The energy chain of a robot track ends under a small shelf that travels above the carriage. Two equal cheeks carry this shelf; design the cheek.

Datum: the deck's top face, on the track's centre line, at the shelf's middle. The shelf is 190 mm long and 230 mm wide, with its underside 260.5 mm up. The chain, 170 mm wide, comes in below it between the cheeks. The deck offers only a strip from 60 mm behind the datum to 43 mm ahead of it.

A grease pump hangs on the outside of one cheek by two M6 screws, 104 mm apart and 195 mm up. In a crash, chain, pump and shelf push along the track with 1 kN in all. 120 a year.

Each cheek is one piece of 6 mm S235, laser-cut with a single fold. The foot turns outward by 50 mm, so its two M8 screws stay clear of the chain and can be reached with the shelf in place.

The deck strip limits the foot to 86 mm. From 24 mm above the deck the cheek widens, and by 164 mm it has the shelf's full 190 mm. That width also takes the pump's two tapped holes.

Its outer face stands 115 mm from the centre line, level with the shelf's edge, which leaves 24 mm beside the chain.

Half the crash load, 0.5 kN at 260 mm, makes 130 N m at the foot. There the section modulus is 6 × 86² / 6 = 7,400 mm³, so the stress is 18 MPa. The flat foot works harder. Tipping about its edge, it pulls on the far screw, 68 mm away, with 130 / 0.068 = 1,900 N. From that screw's head to the cheek's mid-plane is 26.5 mm, which makes 50 N m. Half the foot's length takes it, with 43 × 6² / 6 = 258 mm³, so the stress there is about 195 MPa. S235 yields at 235 MPa: the foot holds, with little to spare. A 60 mm eye pierces the middle.

The part in build123d (millimetres):

```python
"""Open tow cheek. z counts from the floor, 336 mm below the deck's top face."""

from collections import namedtuple
from build123d import *

CLEAR = {4: 4.5, 6: 6.6, 8: 9, 10: 11, 12: 13.5, 16: 17.5, 20: 22}  # ISO 273, medium
SKIM = 3  # milled off each seat of a carriage or column once it is welded and relieved
BLOCK_H = 48
PAD_SEAT = 21
GUIDE_H = PAD_SEAT + BLOCK_H
PUMP_FIX = (52, -24)
TRAY_L = 1300
TRAY_T = 2.5
TRAY_CHAIN_X = -130
TRAY_ARM = (50, 210, 20)
CHAIN_H = 64
CHAIN_R = 175
CHAIN_GLIDE = 2.5
TOW_T = 6
TAB_T = 30
TAB_Z = 26
COLUMN_H = 2400
LOWER = 300
UPPER_H = 250
BEAM_TOP = COLUMN_H + LOWER + UPPER_H
REAR_TRAY_X = 5660
REAR_TRAY_Z = 2640
REAR_CHAIN_R = 150
HUNG_X = 7900
HUNG_TOW_X = -60
HUNG_LOOP_X = 8100
DECK_T = 40
Bed = namedtuple("Bed", "x y z member outer gauge cam_y rack_y rack_z tray_x")
OPEN = Bed(4060, -4670, 30, (150, 200), 435, 365, 304, 265, 215, -2550)
COVERED = Bed(3110, -2385, 20, (200, 100), 375, 325, 263, 215, 175, -2600)
TIES = {OPEN: (120, 40, 6), COVERED: (100, 50, 6)}
TIE_UP = 10  # over the members' undersides, so that their round corners leave no gap and the ties are welded all round
OPEN_TIE_TOP = OPEN.z + TIE_UP + TIES[OPEN][1]
OPEN_X = 3860
OPEN_PUMP_Z = 555
OPEN_TOW_L = 190
OPEN_TOW_W = 230
OPEN_TOW_FOOT = 86
OPEN_TOW_KNEE = 500
OPEN_TOW_EYE = (440, 60)
OPEN_TOW_X, OPEN_TOW_LIP, OPEN_CHAIN_R, OPEN_LOOP_X = 722, 50, 225, 5760
OPEN_TOW_FIX = (25, 145)
COVERED_X = 4090
COVERED_LOOP_X = 5580
COVERED_TOW_X = 215
Y = Vector(0, 1, 0)
Z = Vector(0, 0, 1)
DOWN = (Align.CENTER, Align.CENTER, Align.MAX)


def mouths(points, way):
    return Locations(*[Location(Plane(p, z_dir=-way)) for p in points])


def holes(points, d, depth, way=-Z):
    with mouths(points, way):
        Cylinder(d / 2, depth, align=DOWN, mode=Mode.SUBTRACT)


def both(half, middle=0):
    return middle - half, middle + half


def polygon(points, plane=Plane.XY):
    return plane * Face(Wire.make_polygon(points))


Fold = namedtuple("Fold", "line t radius")  # mid-line corners in (y, z), thickness, inner radius; the bends run along x


def folded_section(fold, x):
    with BuildSketch(Plane.YZ.offset(x)) as section:
        with BuildLine():
            FilletPolyline(*fold.line, radius=fold.radius + fold.t / 2)
        trace(line_width=fold.t)
    return section.sketch


def member_top(bed):
    return bed.z + bed.member[1]


def deck_z(bed):
    return member_top(bed) + GUIDE_H - SKIM


def pump_holes(x, y):
    return [(x + dx, y + PUMP_FIX[1]) for dx in both(PUMP_FIX[0])]


OPEN_TOP = deck_z(OPEN) + DECK_T
OPEN_FLOOR, COVERED_FLOOR, TOP_FLOOR, REAR_FLOOR = (z + TRAY_T for z in (OPEN_TIE_TOP, TAB_Z + TAB_T, BEAM_TOP + TRAY_ARM[2], REAR_TRAY_Z))
Chain = namedtuple("Chain", "fixed loop moving radius rise")
CHAIN_START = TRAY_L / 2 + TRAY_CHAIN_X
HUNG_CHAIN = Chain(REAR_TRAY_X + CHAIN_START, HUNG_LOOP_X, HUNG_X + HUNG_TOW_X, REAR_CHAIN_R, 2 * REAR_CHAIN_R)
COVERED_CHAIN = Chain(COVERED.x + COVERED.tray_x + 2 * TRAY_L + CHAIN_START, COVERED_LOOP_X, COVERED_X + COVERED_TOW_X, CHAIN_R, CHAIN_H + CHAIN_GLIDE)
OPEN_CHAIN = Chain(OPEN.x + OPEN.tray_x + 2 * TRAY_L + CHAIN_START, OPEN_LOOP_X, OPEN_X + OPEN_TOW_X, OPEN_CHAIN_R, 2 * OPEN_CHAIN_R)
HUNG_SHELF, COVERED_SHELF, OPEN_SHELF = (floor + chain.rise + CHAIN_H for floor, chain in ((REAR_FLOOR, HUNG_CHAIN), (COVERED_FLOOR, COVERED_CHAIN), (OPEN_FLOOR, OPEN_CHAIN)))
OPEN_TOW_FOLD = Fold([((OPEN_TOW_W - TOW_T) / 2, OPEN_SHELF), ((OPEN_TOW_W - TOW_T) / 2, OPEN_TOP + TOW_T / 2), (OPEN_TOW_W / 2 + OPEN_TOW_LIP, OPEN_TOP + TOW_T / 2)], TOW_T, TOW_T)

(eye_z, eye_d), heel = OPEN_TOW_EYE, OPEN_TOP + 4 * TOW_T
right = [(OPEN_TOW_FOOT / 2, 0), (OPEN_TOW_FOOT / 2, heel), (OPEN_TOW_L / 2, OPEN_TOW_KNEE), (OPEN_TOW_L / 2, 2 * OPEN_SHELF)]
with BuildPart() as cheek:
    extrude(folded_section(OPEN_TOW_FOLD, 0), OPEN_TOW_L / 2, both=True)
    extrude(polygon(right + [(-x, z) for x, z in right[::-1]], Plane.XZ), OPEN_TOW_W, both=True, mode=Mode.INTERSECT)
    holes([(0, OPEN_TOW_W / 2, eye_z)], eye_d, TOW_T, -Y)
    holes([(x, OPEN_TOW_FIX[1], OPEN_TOP + TOW_T) for x in both(OPEN_TOW_FIX[0])], CLEAR[8], TOW_T)
    holes([(x, OPEN_TOW_W / 2, z) for x, z in pump_holes(0, OPEN_PUMP_Z)], 6, TOW_T, -Y)

result = cheek.part
```
